- It joins a drone's leg to the middle of its skid.
- Datum: the skid's axis, crossed by the leg's axis at a right angle.
- Skid: an 8 mm tube, 317 mm long, passing straight through. The floor is 8.5 mm below its axis.
- Leg: a 16 mm tube with a 1 mm wall, leaning 25 degrees from upright. It ends 10.5 mm from the datum, with a notch across its end, 3.1 mm wide and 5.5 mm deep, that runs square to the skid.
- Neither tube may slip or turn; both must come out for repair.
- Worst load: 59 N upwards on the skid, 148 mm from the datum. That twists the tee on the leg with 3.7 N m.
- Grass, grit and dew.
- A year's need is 1,000.

Two crossing seats in a small body suit a moulding with a side core for each; PA6-GF30 can spring and still grip. A slit, 1.1 mm wide at the skid, runs from the leg's mouth down to it, so three M2.5 screws with trapped nuts close both seats.

The leg props the slit open, and the screws alone would hardly reach the skid. Its bore is therefore 7.9 mm, held to 0.05 mm, and the 8 mm tube springs it open. A lead-in at one end lets the tube start.

A rib, 3 mm wide and 5 mm high, enters the leg's notch against twist. Without friction it takes 3.7 N m / 15 mm = 247 N on a 1 mm wall, 4.6 mm high: 54 MPa. That is high for nylon, so the screws' grip must share it.

The skid's collars reach 6.2 mm from its axis and so stay off the floor. Pockets beside the rib keep the floor from being a thick lump.

CAD program (CadQuery, mm):

```python
"""Tee. Slit from the leg's mouth down to the skid, so that three screws grip both tubes."""

import math
import cadquery as cq

LEG_D = 16
SKID_D = 8
DRAFT = 1
EDGE = 0.4                   # chamfers and lead-ins
M25_HOLE = 2.8
NUT_POCKET = 5.15            # across flats, for ISO 4032 M2.5
TEE_L, TEE_ARM_D, TEE_H, TEE_NECK_D = 39, 11.4, 23, 19.6
TEE_FLOOR = 10.5             # where the leg ends
TEE_KEY_W, TEE_KEY_H = 3, 5  # a rib across that floor keys the tee to the leg's notched end
BEAD, BEAD_L = 0.5, 3
TEE_FACET_Y = 14
TEE_EAR_X, TEE_EAR_Y, TEE_EAR_R, TEE_EAR_H, TEE_EAR_SEAT = 11.8, 18.9, 3.9, 4.2, 3
TEE_BOLT_Y, TEE_BOLT_SEAT = 6.6, 5
TEE_SLIT = 1.1
TEE_BORE = SKID_D - 0.1
TEE_POCKET_X, TEE_POCKET, TEE_POCKET_DEPTH = 4.6, (3, 7), 4.5


def tan(degrees):
    return math.tan(math.radians(degrees))


def section(points):
    """Half section of a round piece."""
    return cq.Workplane("XY").polyline(points).close()


def nut_pocket(height):
    """Traps an M2.5 nut, or sinks a screw's head."""
    return (cq.Workplane("XY")
            .polygon(6, NUT_POCKET / math.cos(math.radians(30)))
            .extrude(height, taper=-DRAFT))


def core_out(size, height):
    return (cq.Workplane("XZ")
            .placeSketch(cq.Sketch().rect(*size).vertices().fillet(1))
            .extrude(height, taper=2 * DRAFT))


def tee_leg_room():
    """What the side core forms in a tee: the leg's seat round its key, two pockets in its floor, and the slit."""
    lean = 2 * TEE_H * tan(0.6 * DRAFT)
    room = section([(0, TEE_FLOOR), (LEG_D / 2, TEE_FLOOR), (LEG_D / 2, TEE_H - 1.5 * EDGE), (LEG_D / 2 + 2 * EDGE, TEE_H + EDGE / 2),
                    (LEG_D / 2 + 3 * EDGE, 2 * TEE_H), (0, 2 * TEE_H)]).revolve(360, (0, 0, 0), (0, 1, 0))
    key = (cq.Workplane("XY", origin=(0, TEE_FLOOR + TEE_KEY_H / 2, 0))
           .placeSketch(cq.Sketch().trapezoid(TEE_KEY_W, TEE_KEY_H, 90 - 0.6 * DRAFT).vertices(">Y").chamfer(EDGE))
           .extrude(LEG_D, both=True))
    room = room.cut(key)
    for side in (1, -1):
        room = room.union(core_out(TEE_POCKET, TEE_POCKET_DEPTH).translate((side * TEE_POCKET_X, TEE_FLOOR, 0)))
    slit = (cq.Workplane("YZ")
            .polyline([(0, -TEE_SLIT / 2), (2 * TEE_H, -TEE_SLIT / 2 - lean), (2 * TEE_H, TEE_SLIT / 2 + lean), (0, TEE_SLIT / 2)])
            .close()
            .extrude(TEE_L / 2 + 2, both=True))
    return room.union(slit)


def tee_skid_room():
    """What the core pin forms in a tee: the skid's seat, with a lead-in at the end where the skid goes in."""
    bore, end = TEE_BORE / 2, TEE_L / 2
    return section([(-2 * TEE_L, 0), (-2 * TEE_L, bore), (end - 1.5 * EDGE, bore), (end + EDGE / 2, bore + 2 * EDGE),
                    (2 * TEE_L, bore + 2 * EDGE), (2 * TEE_L, 0)]).revolve(360, (0, 0, 0), (1, 0, 0))


def tee_outside():
    arm, neck, end = TEE_ARM_D / 2, TEE_NECK_D / 2, TEE_L / 2
    # Neck for the leg, with a flat facet that runs down to the skid
    tee = section([(0, 0), (neck, 0), (neck, TEE_H - BEAD_L - BEAD), (neck + BEAD, TEE_H - BEAD_L),
                   (neck + BEAD, TEE_H), (0, TEE_H)]).revolve(360, (0, 0, 0), (0, 1, 0))
    facet = (cq.Workplane("YZ")
             .polyline([(-1, arm - 0.5), (TEE_FACET_Y + 1, neck + 0.2), (TEE_FACET_Y + 1, 2 * neck), (-1, 2 * neck)])
             .close()
             .extrude(end, both=True))
    tee = tee.cut(facet)
    side = [(end - BEAD_L - BEAD, arm), (end - BEAD_L, arm + BEAD), (end, arm + BEAD), (end, 0)]
    tee = tee.union(section([*side, *[(-x, r) for x, r in side[::-1]]]).revolve(360, (0, 0, 0), (1, 0, 0)))
    ears = (cq.Workplane("XY", origin=(0, TEE_EAR_Y, 0))
            .slot2D(2 * TEE_EAR_X + 2 * TEE_EAR_R, 2 * TEE_EAR_R)
            .extrude(TEE_EAR_H, taper=2 * DRAFT))
    tee = tee.union(ears)
    tee = tee.intersect(cq.Workplane("XY").rect(TEE_L, 2 * TEE_H).extrude(2 * neck, taper=DRAFT))
    for x, y, seat, turn in [(TEE_EAR_X, TEE_EAR_Y, TEE_EAR_SEAT, 30), (-TEE_EAR_X, TEE_EAR_Y, TEE_EAR_SEAT, 30),
                             (0, TEE_BOLT_Y, TEE_BOLT_SEAT, 0)]:
        tee = tee.cut(cq.Workplane("XY").center(x, y).circle(M25_HOLE / 2).extrude(2 * neck, both=True))
        tee = tee.cut(nut_pocket(neck).rotate((0, 0, 0), (0, 0, 1), turn).translate((x, y, seat)))
    return tee.mirror("XY", union=True)


result = tee_outside().cut(tee_leg_room()).cut(tee_skid_room())
```
